This cover closes the turning part of a painting robot over an upright motor. Datum: the turning axis and the floor; x points to the motor.

- It meets an upright face at x = -55. That face spans y = -100 to 85, with eaves at z = 449 and 461 and a flat top at z = 477 across y = ±66.
- Below lies a Ø358 disc, top at z = 225; stay within its edge.
- It straddles two walls, y = -112 to -86 and 71 to 97, which curve up from z = 256 at the face to 322 at x = 6 and run level to x = 70.
- M6 threads in those walls at (40, -92.5) and (40, 77.5), seats at z = 323, reached from above.
- The motor is 130 mm square about x = 81, its corners cut to Ø160 up to z = 239 and to Ø148 from there to z = 375, then Ø80 to z = 405.
- Apart from those two milled seats, the faces it meets are as cast, within 1.5 mm; keep paint mist out.
- An M5 hose clip goes on the rear wall.
- 300 a year.

A sloping shell with notches for two walls is too intricate to fold, and 300 a year won't pay for a die. I cast it in aluminium in sand, rim down over one core, with 4.5 mm walls. The core also forms the front, the notches and the seal's rebate.

The roof falls at 20.5° toward the rear and still clears the motor's end by over 5 mm. The rear wall leans inward, which gives the pattern its draft.

Flat rubber can't follow as-cast seats. They are out by up to 1.5 mm and this casting's own cored edge by 1 mm or so, 2.5 mm together. The edge therefore stands 2.8 mm off them; at 2.2 mm it could touch. Behind a 4 mm lip runs a rebate for a soft sponge strip, 6 mm wide and 8 mm thick, squeezed to 4.4 mm. Its 3.6 mm of squeeze covers both errors. A strip 6 mm thick has only 1.6 mm, enough for the seats alone, and could leave a gap of 0.9 mm for the mist.

Two grooves open upward over the M6 threads, so a straight key reaches the screws. Their ledges are 10 mm thick, with Ø12.5 spot faces 1.5 mm deep that give the heads a square seat. The sponge stops at the ledges, so they go down on sealant. A boss inside the rear wall gives the hose clip's M5 screw 9 mm of thread. Otherwise only the lower rim is faced.

The model, in build123d:

```python
"""Hood."""

import functools
import math
from typing import NamedTuple
from build123d import *

DRAFT, STOCK, BLEND = 1, 3, 4  # on cast walls; on cast faces that are machined; in cast corners
COVER_WALL = 4.5
STRIP_T, STRIP_W, STRIP_GAP, HOOD_LIP = 8, 6, 4.4, 4  # soft sponge in a rebate behind the hood's lip: squeezed 45%, it bridges 1.5 of casting tolerance on the seats and 1 on the hood


class Servo(NamedTuple):
    """AC servo motor with brake and encoder. z = 0 is the flange's face, the shaft points to +z, the plugs to +x."""
    frame: float
    corner: float  # diameter over the flange's corners
    flange: float
    flat: float  # half width of the body's flats
    pilot: float
    pilot_h: float
    pcd: float
    screw: int
    screws: int
    shaft: float
    shaft_l: float
    key: tuple  # DIN 6885 width, length, depth in the shaft, depth in the hub
    lengths: tuple  # to the back of stator, brake and encoder
    cap: float
    plugs: tuple  # height, width and length of the power plug and of the encoder's
    end_tap: tuple  # thread and depth in the shaft's end
    hand: int = 1  # the side on which the power plug stands


SERVO_130 = Servo(130, 160, 12, 35, 110, 6, 145, 8, 4, 22, 55, (6, 32, 3.5, 2.8), (112, 148, 178), 80, ((18, 24, 26), (12, 16, 18)), (6, 16))
MODULE = 1.5
PINION_TEETH = 26
GEAR_TEETH = 82
J1_MOTOR_X = MODULE * (PINION_TEETH + GEAR_TEETH) / 2
DISC_R, DISC_LOW, DISC_TOP = 179, 209, 225
NEAR_Y = -100
FAR_Y = 85
TOWER_X, ROOF_Z, ROOF_HALF, EAVE_DROP = -55, 477, 66, 28
HOOD_R, HOOD_GAP, HOOD_KNEE_X, HOOD_SLOPE = 162.5, 2.8, -43, 20.5  # the gap is wider than both castings' tolerances together
HOOD_LOW = DISC_TOP + HOOD_GAP
HOOD_BEVEL = ((158, 380), (134, 416))  # radius and height of the rear bevel's edges
HOOD_SKIRT, HOSE_SCREW_AT, HOSE_BOSS = (HOOD_R + 0.5, DISC_TOP - 30), (-7, 370), (14, 9)  # foot of the rear wall's slope; degrees and height of the screw for a hose clip, and its boss
CHEEK_TOP = 323
CHEEK_END = 70
CHEEK_CURVE = ((TOWER_X - 2, 256), (-32, 284), (-16, 310), (6, CHEEK_TOP - 1))
GROOVE_X, GROOVE_R, GROOVE_IN, HOOD_SCREW_IN, LEDGE_T, LEDGE_D = 40, 10, 4, 7.5, 10, 24
HOOD_SPOT_FACE = (12.5, 1.5)  # under the heads of its screws
GROOVES, HOOD_SPOTS = [((GROOVE_X, NEAR_Y + by), (GROOVE_X, FAR_Y - by)) for by in (GROOVE_IN, HOOD_SCREW_IN)]
UP = (Align.CENTER, Align.CENTER, Align.MIN)
DOWN = (Align.CENTER, Align.CENTER, Align.MAX)
CUT, COMMON = Mode.SUBTRACT, Mode.INTERSECT
THREAD_PITCH = {3: 0.5, 4: 0.7, 5: 0.8, 6: 1, 8: 1.25, 10: 1.5, 12: 1.75, 32: 1.5}  # ISO 261
CLEAR = {3: 3.4, 4: 4.5, 5: 5.5, 6: 6.6, 8: 9, 10: 11}  # ISO 273
HEAD = {3: 5.5, 4: 7, 5: 8.5, 6: 10, 8: 13, 10: 16}  # ISO 4762


def slope(degrees):
    return math.tan(math.radians(degrees))


def on_x(x, y=0, z=0, way=1):
    """The plane across X; its own x is Y."""
    return Plane((x, y, z), (0, 1, 0), (way, 0, 0))


def on_y(y, x=0, z=0, way=-1):
    """The plane across Y; its own x is X."""
    return Plane((x, y, z), (1, 0, 0), (0, way, 0))


def on_z(z, x=0, y=0, way=1):
    return Plane((x, y, z), (1, 0, 0), (0, 0, way))


def on_hood(degrees, z):
    """The plane that touches the hood's rear wall."""
    (low_r, low_z), (eave_r, eave_z) = HOOD_SKIRT, HOOD_BEVEL[0]
    lean = (low_r - eave_r) / (eave_z - low_z)
    return Plane(Rot(0, 0, degrees) * Plane((low_r - (z - low_z) * lean, 0, z), (0, 1, 0), (1, 0, lean)).location)


def block(x0, x1, y0, y1, z0, z1, mode=Mode.ADD):
    with Locations(((x0 + x1) / 2, (y0 + y1) / 2, (z0 + z1) / 2)):
        Box(abs(x1 - x0), abs(y1 - y0), abs(z1 - z0), mode=mode)


def boss(face, d, height, draft=0, mode=Mode.ADD):
    """A round that stands on the plane."""
    with Locations(face):
        if draft:
            Cone(d / 2, d / 2 - height * slope(draft), height, align=UP, mode=mode)
        else:
            Cylinder(d / 2, height, align=UP, mode=mode)


def outline(points, radius=0):
    """A closed polygon as a sketch."""
    area = sum(a[0] * b[1] - a[1] * b[0] for a, b in zip(points, [*points[1:], points[0]]))
    with BuildSketch() as sketch:
        Polygon(*(points if area > 0 else points[::-1]), align=None)
        if radius:
            fillet(sketch.vertices(), radius)
    return sketch.sketch


def octagon(half_w, half_h, bevel, about=(0, 0)):
    quarter = [(half_w, half_h - bevel), (half_w - bevel, half_h)]
    half = quarter + [(-u, v) for u, v in quarter[::-1]]
    return outline([(about[0] + u, about[1] + v) for u, v in half + [(-u, -v) for u, v in half]])


def inset(sketch, by):
    if not by:
        return sketch
    with BuildSketch() as smaller:
        add(sketch)
        offset(amount=-by, kind=Kind.INTERSECTION)
    return smaller.sketch


class Holes(NamedTuple):
    """A pattern of like holes. face looks out of the metal; kind is drill, tap or ream; sunk is a counterbore's diameter and depth."""
    face: Plane
    spots: list
    d: float
    depth: float
    kind: str = "drill"
    sunk: tuple = None
    through: bool = False
    fine: float = None  # pitch, where it isn't the usual one
    run_out: float = 1  # drilled beyond the reamer
    mouth: float = 0  # diameter of a 90 degree countersink

    @property
    def pitch(self):
        return self.fine or THREAD_PITCH[self.d]

    @property
    def core(self):
        return round(self.d - self.pitch + 0.01, 1)

    @property
    def drilled(self):
        return self.depth if self.through or self.kind == "drill" else self.depth + (2.5 * self.pitch if self.kind == "tap" else self.run_out)

    def places(self, lift=0):
        return [self.face.location * Pos(u, v, lift) for u, v in self.spots]

    def heads(self):
        """Where the heads of the screws bear."""
        return self.places(-self.sunk[1] if self.sunk else 0)

    def threads(self):
        return [{"male": False, "d": self.d, "pitch": self.pitch, "from": [round(v, 3) for v in a.position], "to": [round(v, 3) for v in b.position]}
                for a, b in zip(self.places(), self.places(-self.depth))]


def tapped(face, spots, m, depth, through=False):
    return Holes(face, spots, m, depth, "tap", None, through)


def clearance(face, spots, m, depth, sunk=0):
    return Holes(face, spots, CLEAR[m], depth, "drill", (math.ceil(HEAD[m] + 0.9), sunk) if sunk else None, True)


def drill(*patterns):
    for holes in patterns:
        with Locations(*holes.places()):
            Cylinder(holes.d / 2, holes.depth, align=DOWN, mode=CUT)
            if holes.mouth:
                Cone(holes.mouth / 2 - 1.5, holes.mouth / 2, 1.5, align=DOWN, mode=CUT)
            if holes.drilled > holes.depth:
                Cylinder(holes.core / 2 if holes.kind == "tap" else holes.d / 2 - 0.1, holes.drilled, align=DOWN, mode=CUT)
        if holes.sunk:
            with Locations(*holes.places(-holes.sunk[1])):
                Cylinder(holes.sunk[0] / 2, holes.sunk[1] + 2, align=UP, mode=CUT)


def face_off(face, w, h, depth=STOCK + 1):
    """Takes the stock off above the plane."""
    with Locations(face):
        Box(w, h, depth, align=UP, mode=CUT)


def slot(length, width, at=(0, 0), degrees=0):
    with BuildSketch() as sketch:
        with Locations(at):
            SlotOverall(length, width, rotation=degrees)
    return sketch.sketch


HOOD_HOLES = clearance(on_z(CHEEK_TOP + LEDGE_T), HOOD_SPOTS, 6, LEDGE_T)._replace(sunk=HOOD_SPOT_FACE)
HOSE_TAP = tapped(on_hood(*HOSE_SCREW_AT), [(0, 0)], 5, HOSE_BOSS[1], True)


def gable(top, wall, low, lean=0):
    """The section that tower and hood share; its sides spread downward by lean."""
    far_drop = EAVE_DROP * (FAR_Y - ROOF_HALF) / (-NEAR_Y - ROOF_HALF)
    near, far = NEAR_Y + (top - EAVE_DROP - CHEEK_TOP) * lean, FAR_Y - (top - far_drop - CHEEK_TOP) * lean
    spread = (CHEEK_TOP - low) * lean
    return inset(outline([(NEAR_Y - spread, low), (FAR_Y + spread, low), (far, top - far_drop), (ROOF_HALF, top), (-ROOF_HALF, top), (near, top - EAVE_DROP)]), wall)


def cheek(grow=0):
    """Side view of the walls on which the hood is screwed; grown, of the hood's notch."""
    ends, points = [(1, 0.7), (1, 0)], CHEEK_CURVE
    if grow:
        curve = Edge.make_spline([Vector(p) for p in points], [Vector(t).normalized() for t in ends])
        points = [tuple(curve @ t + Vector(0, 0, grow).cross(curve % t))[:2] for t in (k / 24 for k in range(25))]
    start, top, end = points[0], points[-1], CHEEK_END + grow
    with BuildSketch() as sketch:
        with BuildLine():
            Spline(*points, tangents=ends)
            Polyline(top, (end, top[1]), (end, DISC_TOP - 8), (start[0], DISC_TOP - 8), start)
        make_face()
        fillet(sketch.vertices().sort_by(Axis((0, 0, 0), (1, 1, 0)))[-1], BLEND + grow)
    return sketch.sketch


@functools.cache
def hood_shape(wall=0):
    """With a wall: the room under it, open in front and below."""
    front, (skirt_r, low) = TOWER_X + HOOD_GAP - wall - STRIP_T * bool(wall), HOOD_SKIRT
    (eave_r, eave_z), (roof_r, roof_z) = HOOD_BEVEL
    rise, end = (roof_z - eave_z) / (eave_r - roof_r), HOOD_R + 5
    with BuildPart() as hood:
        rows = [(front, ROOF_Z), (HOOD_KNEE_X - wall / 5, ROOF_Z), (end, ROOF_Z - (end - HOOD_KNEE_X) * slope(HOOD_SLOPE) - wall / 10)]
        loft([on_x(x) * gable(top, wall, low, slope(DRAFT)) for x, top in rows], ruled=True)
        rear = [(skirt_r - wall, low), (eave_r - wall, eave_z - wall * 0.3), (eave_r - wall - 70, eave_z - wall * 0.3 + 70 * rise), (2 * HOOD_R, ROOF_Z + 20), (2 * HOOD_R, low)]
        revolve(Plane.YZ * outline([(-r, z) for r, z in rear]), Axis.Z, 180, mode=CUT)
        block(-DISC_R, DISC_R, -DISC_R, DISC_R, 0, HOOD_LOW - STOCK - wall, CUT)
    return hood.part


@functools.cache
def hood_body(wall=0):
    """With the grooves of its screws."""
    with BuildPart() as hood:
        add(hood_shape(wall))
        for (x, y), way in zip(GROOVES, (-1, 1)):
            start = CHEEK_TOP if wall else CHEEK_TOP + LEDGE_T
            extrude(on_z(start) * slot(2 * (GROOVE_R + wall) + 30, 2 * (GROOVE_R + wall), (x, y + way * 15), 90), ROOF_Z - CHEEK_TOP, taper=-DRAFT - 0.1, mode=CUT)
    return hood.part


def hood_seat(grow):
    """The turret's tower face, cheeks and disc, on which the hood closes, grown by so much."""
    with BuildPart() as turret:
        extrude(on_y(0) * cheek(grow), DISC_R, both=True)
        for x, z in ((TOWER_X + grow, ROOF_Z + 1), (0, CHEEK_CURVE[0][1] + grow), (DISC_R, DISC_TOP + grow)):
            block(-DISC_R, x, -DISC_R, DISC_R, DISC_LOW, z)
    return turret.part


@functools.cache
def hood_room():
    with BuildPart() as flange:  # backs the sponge
        add(hood_seat(STRIP_GAP + COVER_WALL))
        add(hood_shape(HOOD_LIP + STRIP_W), mode=CUT)
        extrude(on_z(DISC_TOP, J1_MOTOR_X) * octagon(SERVO_130.frame / 2 + 1.5, SERVO_130.frame / 2 + 1.5, 18), SERVO_130.frame / 4, mode=CUT)  # clears the motor's corners
    with BuildPart() as edge:
        add(hood_seat(STRIP_GAP))
        add(hood_shape(HOOD_LIP), mode=COMMON)
        extrude(on_y(NEAR_Y - 6) * cheek(HOOD_GAP), NEAR_Y - FAR_Y - 12)  # where the hood straddles the turret's cheeks
        block(-DISC_R, 0, -DISC_R, DISC_R, DISC_LOW, CHEEK_CURVE[0][1] + 12)  # blunts its front tips
    with BuildPart() as room:
        add(hood_body(COVER_WALL))
        add(flange.part, mode=CUT)
        add(edge.part)
        for spot in GROOVES:
            boss(on_z(CHEEK_TOP, *spot), LEDGE_D, LEDGE_T, mode=CUT)
        boss(HOSE_TAP.face.offset(-HOSE_BOSS[1]), *HOSE_BOSS, mode=CUT)
    return room.part


with BuildPart() as hood:
    add(hood_body())
    add(hood_room(), mode=CUT)
    face_off(on_z(HOOD_LOW, way=-1), 3 * DISC_R, 3 * DISC_R)
    drill(HOOD_HOLES, HOSE_TAP)

result = hood.part
```
